A robot cleaner's dust bin works under suction, and its lid must close it airtight each time staff have emptied it. With the lid latched, 2.8 mm remain between its flat underside and the bin's rim. From the bin's centre, the opening is 279 × 137 mm and the rim's outside 290 × 148 mm, both with round corners. A filter cartridge of 70 mm diameter stands 86 mm to one side and 8 mm forward; its closed top is level with the rim, and it must be pressed onto its seat. Two rubber nuts, up to 10 mm thick, hang from the lid 48 mm to each side and 10 mm behind the centre. The lid is 2.5 mm ABS with sides 12 mm deep. Two latches, one at the middle of each end and 284 mm apart, can pull 400 N each. Dust is dry or damp. 1,000 seals a year.

Two things need pressure at the same level: the rim and the filter's top. A frame-shaped gasket would serve only the rim, so the seal is one sheet, with a strip that holds the filter on its seat.

Closed-cell foam keeps air and damp out. At 4 mm thick it is squeezed to 2.8 mm, by 30%. A full sheet would bear on about 2,200 mm² of rim and 3,800 mm² of filter. In a common grade, at roughly 0.05 MPa, that takes 300 N, well within the two latches' pull.

The lid is too soft for that load, though. It is held only at its ends, and the filter's 190 N, 56 mm from one latch, would alone bow its middle by about 10 mm. Only 1.2 mm of squeeze is there to lose, so such a seal would open along the middle of the long sides. The foam is therefore a softer closed-cell one, of about 0.01 MPa at 30%, and a 74 mm hole clears the filter, but for a 9 mm strip across its middle that bears on about 630 mm². The hole runs into the nearer nut's hole, so no thin web is left between them. The load at full squeeze is then about 28 N. That would still bow the lid by about 1.3 mm, but the foam eases as the lid rises, and they settle at about 20 N and 0.7 mm. This leaves 0.5 mm of squeeze at the middle, and suction adds to it. The strip still presses the filter down with about 4 N.

The sheet is 285 × 143 mm with round corners, so it covers the rim's inner 3 mm and stays clear of the lid's sides. Two 12 mm holes pass the rubber nuts. Being flat, it is cut on a steel-rule die, which costs little, and is glued to the lid so that it comes off with it.

The model, in CadQuery:

```python
"""Lid seal. Soft closed-cell foam, about 0.01 MPa at 30%, and drawn unsqueezed; the latches squeeze it by up to 30% on the bin's rim and on the filter."""

import cadquery as cq

SEAL_T = 4
BIN = [(40, 0), (37, 150, 8), (0, 150)]
BIN_CORE = (102, 31)
GRIP_HOLES = [(48, 0), (-48, 0)]
BIN_GRIP_Y = 10
FILTER_AT, FILTER_HOLE, FILTER_STRIP = (86, -8), 74, 9  # the strip holds the filter down; more foam there would bow the lid

r = BIN[0][0] + 0.3

part = (
    cq.Workplane("XY")
    .box(2 * (BIN_CORE[0] + r), 2 * (BIN_CORE[1] + r), SEAL_T, centered=(True, True, False))
    .edges("|Z")
    .fillet(r)
    .faces(">Z")
    .workplane(origin=(0, BIN_GRIP_Y, 0))
    .pushPoints(GRIP_HOLES)
    .hole(12)
    .faces(">Z")
    .workplane(origin=(0, 0, 0))
    .pushPoints([FILTER_AT])
    .hole(FILTER_HOLE)
)

strip = (
    cq.Workplane("XY")
    .center(*FILTER_AT)
    .rect(FILTER_STRIP, FILTER_HOLE + 6)  # its ends run into the sheet
    .extrude(SEAL_T)
)

result = part.union(strip)
```
